The wing's 1.2 mm polycarbonate skins buckle ahead of the spar unless something ties upper and lower skin together. This piece is one of those ties. It stands on a line at 20.5% of the chord, from the root rib at y 8 to the tip rib at y 1,925 (y from the root face).

The skins are 75 mm apart there at the root and 30 at the tip. At the root the next supports are 44 mm ahead and 40 behind. Skin strain reaches 0.30% at 3.8 g. Ribs are already in place at y 134 to 139, 417 to 429, 780 to 786, 1,140 to 1,146 and 1,488 to 1,494, with shallow notches in their upper edges; the tie comes in from above, before the upper skin. Air must pass through it. Weight counts: there are many of these. We need 60 a year, two per aircraft.

The tie carries little force. It only has to stop the skins moving in and out, so rigid foam, 6 mm thick and cut by laser, is enough.

Its value shows in the panel width. Without it the skin would span 81 mm clear and buckle at 3.8 × (1.2/81)² = 0.08% strain. With it the wider clear panel at the root is 38 mm, which holds to 0.38%, above the 0.30% expected.

Five slots open downward, so the web drops over the ribs. Only 4 mm of foam is left above each slot, which keeps the notches in the ribs shallow. The second slot runs from y 415 to 431, with room for cheeks that its rib has only further aft; the 2 mm gaps beside the rib do no harm. The neck needs no strength once both skins are glued on.

Thirty-one holes save weight and pass air. They are 44 mm across near the root and 17 near the tip, and always leave at least 7 mm to each skin, so the glue edge stays whole.

The part in build123d (millimetres):

```python
"""Skin web C, drawn flat: x runs outward along the web from the root face (the brief's y), y up from the chord line, z through the foam."""

import math
from collections import namedtuple
from build123d import *

LEFT, RIGHT = -1, 1
SIDES = (LEFT, RIGHT)
X, Y, Z = Vector(1, 0, 0), Vector(0, 1, 0), Vector(0, 0, 1)
PLY, THICK_PLY = 6, 9
BOND = 0.1
SLOT_PLAY = 0.2
TAIL_X = 2490
SPLIT_Z = 608
SPINE_X, SPINE_Z, SPINE_END_Z = 1900, 764, 654  # the spine runs straight from here to the tail
BULKHEAD_X = 450
CHIN_END = BULKHEAD_X + THICK_PLY
DECK_Z = 609
FRAME_X = {"tank": 585, "spar": 992, "joiner": 1052, "bay": 1290, "latch": 1410, "aft": 1720, "fin": 2030, "rudder": 2300}
NOSE_DECK_Z = 560
WING_X, WING_Y, WING_Z, SPAN = 790, 169, 712, 4200
PANEL = SPAN // 2 - WING_Y
ROOT_CHORD, TIP_CHORD, TIP_SETBACK = 670, 280, 15
CAMBER, CAMBER_AT, WING_THICK, EDGE_THICK = 0.04, 0.4, 0.12, 0.005
WING_WALL = 1.2
HINGE_AT = 0.79
NOSE_RADIUS = 0.0255
RIB_T = 5
RIB_CHEEK = 2
RIBS = {"root": (3, RIB_T), "gear": (134, RIB_T), "socket": (417, 12), "flap": (780, PLY), "break": (1140, PLY), "outer": (1488, PLY),
        "tip": (PANEL - PLY, PLY)}
FIXED_END = sum(RIBS["gear"])
SKIN_WEBS = dict(zip("ABCDEFGH", (0.08, 0.14, 0.205, 0.39, 0.445, 0.52, 0.595, 0.67)))  # parts of the chord
WEB_T, WEB_NECK, WEB_FLANGE, WEB_HOLE, WEB_HOLE_AT, WEB_HOLE_PITCH = 6, 4, 7, 44, 36, 54
WEB_STARTS = {"D": sum(RIBS["socket"]) + RIB_CHEEK + 1}  # the others run from the root
WEB_ENDS = {"B": "break", "D": "break", "F": "outer", "H": "outer"}  # and to the tip; out there the panels are narrower, and less strained
FLAP_SPAN, AILERON_SPAN = (FIXED_END + 6, 1148), (1153, PANEL)
FLAP_HINGES, AILERON_HINGES, FLAP_LINK, AILERON_LINK = (230, 700, 1070), (1210, 1560, 1860), 600, 1300
AILERON_DROOP, FLAP_DROOP = 15, 6
FIN_WALL = 1.0
FIN_TOP_Z = 1136
FIN_EDGE, RUDDER_HINGE, RUDDER_EDGE = (141, 0.59), (378, 0.4), (523, 0.275)  # u at the spine, and its gain with v
DORSAL_LENGTH, DORSAL_HEIGHT, FLARE_WIDTH, FLARE_HEIGHT = 125, 92, 13, 60
FIN_HALF, FIN_TAPER, FIN_WEDGE, FIN_FLAT = 12.5, 0.008, 0.035, 0.62
RUDDER_HINGES = (45, 250, 470)
RUDDER_LINK = 150
RUDDER_GAP = 4
CAP_GAP = 4
PIVOT_X, PIVOT_Z, TAIL_DROOP = 2620, 625, 35
Servo = namedtuple("Servo", "case shaft below tab holes screw top lead")
SMALL = Servo((40, 20, 37), 10, 27, 2.5, (49, 10), 2.2, 18, (30, 0, 7))
LARGE = Servo((60, 30, 46), 15, 34, 3, (68, 16), 2.9, 22, (45, 0, -28))
SERVO_ARM = 32
SHORT_ARM = 22
ARM_T = 4
BALL_HEIGHT = 8
LINK = 80
THROTTLE_LINK = 144
LINK_END = 12
COVER_X = (-30, 46)
COVER_Z = (-31, 25)
FRAME_LAP = 5
WEB_ARCHES = [((-26, 46), 12.3, (-72, 46)), ((-42, 58), 5, (-72, 46)), ((58, 80), 5, (-36, 10))]
HORN_HEIGHT = 20
THRUST_Z = 556
CARB_X = 268
CARB_Y = -66
THROTTLE_LEVER = 24
THROTTLE_TRAVEL = 75
THROTTLE_SERVO, STEERING_SERVO_Y = (412, -58), 80
STEER_X = 401
STEER_LEVER = 36
LATCH_FACES = (CHIN_END, FRAME_X["latch"])  # the pins point at these walls, and draw back toward each other
LATCH_AHEAD = 28
LATCH_Z = 589
LATCH_TRAVEL = 24
LATCH_LINK = 46
LATCH_X = (LATCH_FACES[0] + LATCH_AHEAD, LATCH_FACES[1] - LATCH_AHEAD)
LATCH_SERVO_X = 1028
LATCH_ARM = 16
LATCH_SWING = math.degrees(math.asin(LATCH_TRAVEL / 2 / LATCH_ARM))


def sin(degrees):
    return math.sin(math.radians(degrees))


def cos(degrees):
    return math.cos(math.radians(degrees))


def tan(degrees):
    return math.tan(math.radians(degrees))


def steps(start, end, count):
    return [start + (end - start) * k / count for k in range(count + 1)]


def square_to(way, axis):
    return (Vector(way) - axis * Vector(way).dot(axis)).normalized()


def place(origin, z_dir=Z, x_dir=None):
    z_dir = Vector(z_dir).normalized()
    return Plane(origin, square_to((X if abs(z_dir.X) < 0.9 else Y) if x_dir is None else x_dir, z_dir), z_dir).location


def centred(origin, x_dir, y_dir, thickness):
    """Places a flat piece with its middle plane through origin."""
    normal = Vector(x_dir).cross(Vector(y_dir)).normalized()
    return place(Vector(origin) - normal * thickness / 2, normal, x_dir)


def point(location, *at):
    return (location * Pos(*at)).position


def way(location, direction):
    return point(location, direction) - location.position


def patch(x, y, radius=0, mode=Mode.SUBTRACT):
    """A rectangle between two ranges in the open sketch."""
    with Locations((sum(x) / 2, sum(y) / 2)):
        if radius:
            RectangleRounded(abs(x[1] - x[0]), abs(y[1] - y[0]), radius, mode=mode)
        else:
            Rectangle(abs(x[1] - x[0]), abs(y[1] - y[0]), mode=mode)


def holes(d, *spots):
    with Locations(*spots):
        Circle(d / 2, mode=Mode.SUBTRACT)


def polygon(corners, radius=0):
    """A face through corners; radius rounds them all."""
    area = sum(a[0] * b[1] - a[1] * b[0] for a, b in zip(corners, [*corners[1:], corners[0]]))
    with BuildSketch(mode=Mode.PRIVATE) as outline:
        Polygon(*(corners if area > 0 else corners[::-1]), align=None)
        if radius:
            fillet(outline.vertices(), radius)
    return outline.sketch


def half_thickness(at, thick, edge):
    """NACA four-digit thickness at a part of the chord, with a trailing edge that is edge thick."""
    return 5 * thick * (0.2969 * math.sqrt(at) - 0.126 * at - 0.3516 * at ** 2 + 0.2843 * at ** 3 - 0.1036 * at ** 4) + at * edge / 2


def in_wing(side, x, y, z):
    return Vector(WING_X + x, side * (WING_Y + y), WING_Z + z)


def chord(y):
    return ROOT_CHORD + (TIP_CHORD - ROOT_CHORD) * y / PANEL


def chord_x(at, y):
    return TIP_SETBACK * y / PANEL + at * chord(y)


def web_skew(at):
    return (chord_x(at, 0) - chord_x(at, PANEL)) / PANEL


def ordinate(at, up):
    """The height of the upper (1) or lower (-1) face, or of the mean line (0), in parts of the chord."""
    reach = CAMBER_AT if at < CAMBER_AT else 1 - CAMBER_AT
    return CAMBER * (1 - ((at - CAMBER_AT) / reach) ** 2) + up * half_thickness(at, WING_THICK, EDGE_THICK)


def skin_inside(x, y, up):
    return ordinate((x - chord_x(0, y)) / chord(y), up) * chord(y) - up * WING_WALL


SPAR_SPAN = (sum(RIBS["root"]), RIBS["tip"][0])


def rib_faces(name):
    y, thickness = RIBS[name]
    cheek = RIB_CHEEK * (name == "socket")
    return y - cheek, y + thickness + cheek


def web_edge(x, y, up):
    """Where a foam web that stands at x meets a skin."""
    return up * (min(up * skin_inside(x + face * WEB_T / 2, y, up) for face in SIDES) - 1.5 * BOND)


def web_span(letter):
    return WEB_STARTS.get(letter, SPAR_SPAN[0]), RIBS[WEB_ENDS.get(letter, "tip")][0]


def web_lap(at, y):
    """Where a foam web and a rib are halved together: the rib gives up only a shallow notch in its upper edge."""
    return web_edge(chord_x(at, y), y, 1) - WEB_NECK


def web_arches(at):
    """The ends and the top of the arches in which a foam web passes a servo's frame or lead, in either wing."""
    for name, y in (("flap", FLAP_LINK), ("aileron", AILERON_LINK)):
        servo = LINKS[f"right {name}"].servo
        x = point(servo.inverse(), in_wing(RIGHT, chord_x(at, y), y, web_edge(chord_x(at, y), y, -1))).X
        for span, back, ends in WEB_ARCHES:
            if span[0] < x < span[1]:
                top = max(point(servo, x + dx, back, z).Z for dx in (-WEB_T, WEB_T) for z in ends) - WING_Z + 1
                yield [y + end for end in ends], top
                break


def web_holes(letter):
    """Place and diameter of the holes that lighten a foam web, and let air and leads through."""
    at, (start, end) = SKIN_WEBS[letter], web_span(letter)
    faces, arches = [rib_faces(name) for name in RIBS], [ends for ends, _ in web_arches(at)]
    for (_, inner), (outer, _) in zip(faces, faces[1:]):
        for y in range(inner + WEB_HOLE_AT, outer - WEB_HOLE_AT + 1, WEB_HOLE_PITCH):
            low, high = (web_edge(chord_x(at, y), y, up) for up in (-1, 1))
            d = min(math.floor(high - low) - 2 * WEB_FLANGE, WEB_HOLE)
            if start < y < end and d >= 2 * WEB_T and not any(near - WEB_HOLE_AT < y < far + WEB_HOLE_AT for near, far in arches):
                yield y, (low + high) / 2, d


SPINE_SLOPE = math.degrees(math.atan((SPINE_Z - SPINE_END_Z) / (TAIL_X - SPINE_X)))
HINGE_LEAN = math.degrees(math.atan(RUDDER_HINGE[1]))
RUDDER_SWEEP = SPINE_SLOPE + HINGE_LEAN
FIN = place((SPINE_X, 0, SPINE_Z), -Y, (cos(SPINE_SLOPE), 0, -sin(SPINE_SLOPE)))
HINGE_IN_FIN = Pos(RUDDER_HINGE[0], 0) * Rot(0, 0, -HINGE_LEAN)
ALONG_HINGE = FIN * HINGE_IN_FIN


def on_line(line, v):
    return line[0] + line[1] * v


def fin_chord(v):
    """From the hinge to the inside of the leading edge, which sweeps into the spine."""
    return on_line(RUDDER_HINGE, v) - on_line(FIN_EDGE, v) + DORSAL_LENGTH * max(1 - v / DORSAL_HEIGHT, 0) ** 3


def fin_inside(u, v):
    """Half the fin's inside width: flat flanks, an elliptic nose, and a flare at the foot."""
    ahead, length = on_line(RUDDER_HINGE, v) - u, fin_chord(v)
    flare = FLARE_WIDTH * max(1 - v / FLARE_HEIGHT, 0) ** 2 * (0.15 + ahead / length)
    nose = max(ahead / length - FIN_FLAT, 0) / (1 - FIN_FLAT)
    return (FIN_HALF - FIN_TAPER * v + FIN_WEDGE * ahead + flare) * math.sqrt(max(1 - nose ** 2, 0))


Surface = namedtuple("Surface", "radius chord length skew hinges link hand hinge angle")
HAND = {LEFT: "left", RIGHT: "right"}
SURFACE_EDGE = 2


def wing_surface(side, span, hinges, link, angle):
    ends = [in_wing(side, chord_x(HINGE_AT, y), y, ordinate(HINGE_AT, 0) * chord(y)) for y in span]
    run, edge = ends[1] - ends[0], in_wing(side, chord_x(1, span[0]), span[0], 0)
    stretch, skew = run.length / (span[1] - span[0]), run.X / abs(run.Y)
    return Surface([NOSE_RADIUS * chord(y) for y in span], [(1 - HINGE_AT) * chord(y) * 0.985 for y in span], run.length, (skew, skew),
                   [(y - span[0]) * stretch for y in hinges], (link - span[0]) * stretch, side, place(ends[0], run, edge - ends[0]), side * angle)


def rudder_surface():
    foot = RUDDER_GAP / cos(HINGE_LEAN)
    start = point(ALONG_HINGE, 0, foot, 0)
    length = (FIN_TOP_Z - CAP_GAP - start.Z) / cos(RUDDER_SWEEP)
    low, high = (point(HINGE_IN_FIN.inverse(), on_line(RUDDER_EDGE, v), v, 0) for v in (0, 500))
    ends = (foot, foot + length)
    return Surface([FIN_HALF + FIN_WALL - 0.3 - FIN_TAPER * y * cos(HINGE_LEAN) for y in ends],
                   [low.X + (high.X - low.X) * (y - low.Y) / (high.Y - low.Y) for y in ends], length,
                   (RUDDER_HINGE[1], tan(RUDDER_SWEEP)), [y - foot for y in RUDDER_HINGES], RUDDER_LINK - foot, 1,
                   place(start, way(ALONG_HINGE, Y), way(ALONG_HINGE, X)), 0)


SURFACES = {f"{HAND[side]} {name}": wing_surface(side, *sizes) for side in SIDES
            for name, sizes in (("flap", (FLAP_SPAN, FLAP_HINGES, FLAP_LINK, FLAP_DROOP)),
                                ("aileron", (AILERON_SPAN, AILERON_HINGES, AILERON_LINK, AILERON_DROOP)))}
SURFACES["rudder"] = rudder_surface()


def surface_sizes(surface, y):
    """Nose radius and chord at y, and the angle at which the sloping face leaves the nose."""
    radius, length = (a + (b - a) * y / surface.length for a, b in (surface.radius, surface.chord))
    drop = radius - SURFACE_EDGE
    return radius, length, math.degrees(math.acos(radius / math.hypot(length, drop)) - math.atan2(drop, length))


def own_hinge(surface):
    """The hinge's frame in the piece: z along the hinge, x to the trailing edge."""
    return place((0, 0, surface.radius[0]), (0, surface.hand * surface.length, surface.radius[1] - surface.radius[0]),
                 (surface.chord[0], 0, SURFACE_EDGE / 2 - surface.radius[0]))


def surface_place(name):
    surface = SURFACES[name]
    return surface.hinge * Rot(0, 0, surface.angle) * own_hinge(surface).inverse()


def horn_place(name):
    """A horn's frame: x aft, y out of the surface's flat face."""
    surface, lying = SURFACES[name], surface_place(name)
    axis = way(surface.hinge, Z)
    out = square_to(way(lying, -Z), axis)
    return centred(point(surface.hinge, 0, 0, surface.link) + out * (surface_sizes(surface, surface.link)[0] + 0.05),
                   square_to(way(lying, X), axis), out, ARM_T)


PIVOT = Vector(PIVOT_X, 0, PIVOT_Z)
TAIL = Pos(PIVOT) * Rot(0, TAIL_DROOP, 0)
Link = namedtuple("Link", "servo size arm ends rod length axis")


def link(servo, pin, toward, length=LINK, radius=SERVO_ARM, size=SMALL):
    """Turns the servo's arm, from about toward, until a rod of this length reaches pin."""
    far = point(servo.inverse(), pin)
    reach = math.hypot(far.X, far.Y)
    swing = math.degrees(math.acos((radius ** 2 + reach ** 2 - length ** 2) / (2 * radius * reach)))
    arm = servo * Rot(0, 0, max((math.degrees(math.atan2(far.Y, far.X)) + turn * swing for turn in SIDES), key=lambda angle: cos(angle - toward)))
    axis, pins = way(servo, Z), [point(arm, radius, 0, size.top), point(servo, far.X, far.Y, size.top)]
    run = (pins[1] - pins[0]).normalized()
    ends = [place(at + axis * BALL_HEIGHT / 2, axis, run * sense) for at, sense in zip(pins, (1, -1))]
    return Link(servo, size, arm, ends, place(ends[0].position + run * LINK_END, -run), length, axis)


def sunk_link(name, inward, case_way, room):
    """The link of a surface whose servo lies in a frame on the inside of a skin; room(p) is how far p lies inside it."""
    surface = SURFACES[name]
    station, axis = point(surface.hinge, 0, 0, surface.link), way(surface.hinge, Z)
    inward = square_to(inward, axis)
    ahead = square_to(square_to(-X, axis), inward)
    slope = (room(station + ahead * 50) - room(station + ahead * 110)) / 60
    along = (ahead + inward * slope).normalized() * case_way
    shaft = along.cross(square_to(inward, along))
    servo = place(station + ahead * LINK - shaft * (SMALL.top - ARM_T / 2), shaft, along)
    least = min(room(point(servo, x, -SMALL.case[1] / 2, z)) for x in steps(COVER_X[0] - FRAME_LAP, COVER_X[1] + FRAME_LAP, 2)
                for z in (COVER_Z[0] - FRAME_LAP, COVER_Z[1] + FRAME_LAP))
    return link(servo * Pos(0, 0.1 - least, 0), point(horn_place(name), 0, HORN_HEIGHT, 0), -90)


def wing_room(spot):
    return spot.Z - WING_Z - skin_inside(spot.X - WING_X, abs(spot.Y) - WING_Y, -1)


def right_fin_room(spot):
    u, v, w = point(FIN.inverse(), spot)
    return w + fin_inside(u, v)


LATCHES = [Pos(x, 0, LATCH_Z) * Rot(0, 0, turn) for x, turn in zip(LATCH_X, (0, 180))]  # x is the way that a pin draws back
LATCH_SERVO = place((LATCH_SERVO_X, 0, DECK_Z), -Z, -Y)


def latch_link(latch, angle):
    """The two rods hang on opposite lobes of one arm."""
    pin, lobe = point(latch, LATCH_LINK, 0, 0), point(LATCH_SERVO * Rot(0, 0, angle), LATCH_ARM, 0, 0)
    return link(LATCH_SERVO, pin, angle, math.hypot(pin.X - lobe.X, pin.Y - lobe.Y), LATCH_ARM, LARGE)


THROTTLE = Pos(CARB_X, CARB_Y, THRUST_Z) * Rot(0, 0, THROTTLE_TRAVEL / 2 - 90)
LINKS = {name: sunk_link(name, Z, 1, wing_room) for name in SURFACES if name != "rudder"}
LINKS["rudder"] = sunk_link("rudder", -Y, -1, right_fin_room)
LINKS["elevator"] = link(place((PIVOT_X - LINK, ARM_T / 2 - SMALL.top, SPLIT_Z + SMALL.case[1] / 2), Y, -X), point(TAIL, 0, 0, -SERVO_ARM), -60)
LINKS["throttle"] = link(place((*THROTTLE_SERVO, NOSE_DECK_Z + PLY), Z, -X), point(THROTTLE, THROTTLE_LEVER, 0, 0), 90, THROTTLE_LINK)
LINKS["steering"] = link(place((STEER_X + STEER_LEVER - SHORT_ARM, STEERING_SERVO_Y, NOSE_DECK_Z + PLY), Z, Y), (STEER_X + STEER_LEVER, 0, 0), -90,
                         radius=SHORT_ARM, size=LARGE)
LINKS["front latch"], LINKS["rear latch"] = (latch_link(latch, angle - LATCH_SWING) for latch, angle in zip(LATCHES, (180, 0)))
letter = "C"

at, skew, (start, end) = SKIN_WEBS[letter], web_skew(SKIN_WEBS[letter]), web_span(letter)
stretch, play = math.hypot(1, skew), (WEB_T * skew + SLOT_PLAY) / 2
with BuildPart() as piece:
    with BuildSketch():
        add(polygon([(y * stretch, web_edge(chord_x(at, y), y, up)) for y, up in ((start + play, -1), (end - play, -1), (end - play, 1), (start + play, 1))]))
        for y, outer in map(rib_faces, RIBS):
            if start < y < end:
                patch((y * stretch - play, outer * stretch + play), (-100, web_lap(at, outer)))
        for ends, top in web_arches(at):
            if ends[0] < end:
                patch([y * stretch for y in ends], (-100, top), 2)
        for y, z, d in web_holes(letter):
            holes(d, (y * stretch, z))
    extrude(amount=WEB_T)

result = piece.part
```
